A robot's harness, a bundle 68 mm across, must rise through the middle of its turning joint without touching moving or oily parts. The piece that guides it is held by the fixed base, whose 30 mm deck has a 90 mm bore; measured up from the deck's underside, it passes through a rotating gear unit with a 96 mm passage and then a 90 × 110 × 10 lip seal, which sits at 202 to 212 mm in the rotating floor and keeps the gear oil in. It is fitted from below after the seal, the joint turns ±185° at up to 105° a second, and 120 are needed a year.

The seal sets the outside at 90 mm, turned 0.06 under so that it slides through the deck. That leaves 3 mm to the rotating gear unit all round. An 80 mm bore gives the 68 mm bundle 6 mm on each side, and the wall is still 5 mm.

The tube ends 230 mm above the deck's underside, 18 mm past the seal, so the lip runs on plain tube. A 1.5 mm chamfer at the top opens the lip as the tube comes up from below.

At the foot a flange of 140 × 8 bears on the deck's underside, with four M6 screws on a 116 circle. Gear oil stands round the tube and gets into the 0.06 mm gap in the deck, which the lip seal above does nothing for, so the flange's face must be laid in anaerobic sealant.

Hollow bar in S355 saves boring out a solid. Rubbing speed is only 1.83 × 0.045 = 0.08 m/s, so the surface is left unhardened.

The part in CadQuery (millimetres):

```python
"""Cable tube."""

import cadquery as cq

CLEAR = {3: 3.4, 4: 4.5, 5: 5.5, 6: 6.6, 8: 9, 10: 11, 12: 13.5, 16: 17.5, 20: 22, 24: 25}
SLIP = 0.06                           # play of a spigot in its bore

BASE_H = 172
DECK = 30
TUBE_D, TUBE_BORE, TUBE_TOP = 90, 80, 372          # the tube's outside and bore, and its top above the base's foot
TUBE_FLANGE = (140, 8)

EDGE = 1.5                                         # chamfer of the corners that stand out
RIM_EDGE = 0.3 * (TUBE_D - SLIP - TUBE_BORE) / 2   # smaller on the tube's thin top rim

# flange and tube
cable_tube = (
    cq.Workplane("XY", origin=(0, 0, -TUBE_FLANGE[1]))
    .circle(TUBE_FLANGE[0] / 2)
    .extrude(TUBE_FLANGE[1])
    .edges("%CIRCLE")
    .chamfer(EDGE)
    .faces(">Z")
    .workplane()
    .circle((TUBE_D - SLIP) / 2)
    .extrude(TUBE_TOP - BASE_H + DECK)
)

# bore
cable_tube = cable_tube.faces(">Z").workplane().hole(TUBE_BORE)
cable_tube = cable_tube.faces(">Z").edges("%CIRCLE").chamfer(RIM_EDGE)
cable_tube = cable_tube.faces("<Z").edges(cq.selectors.RadiusNthSelector(0)).chamfer(EDGE)

# screw holes in the flange
result = (
    cable_tube.faces("<Z")
    .workplane(origin=(0, 0, -TUBE_FLANGE[1]))
    .polarArray(116 / 2, 45, 360, 4)
    .hole(CLEAR[6], TUBE_FLANGE[1])
)
```
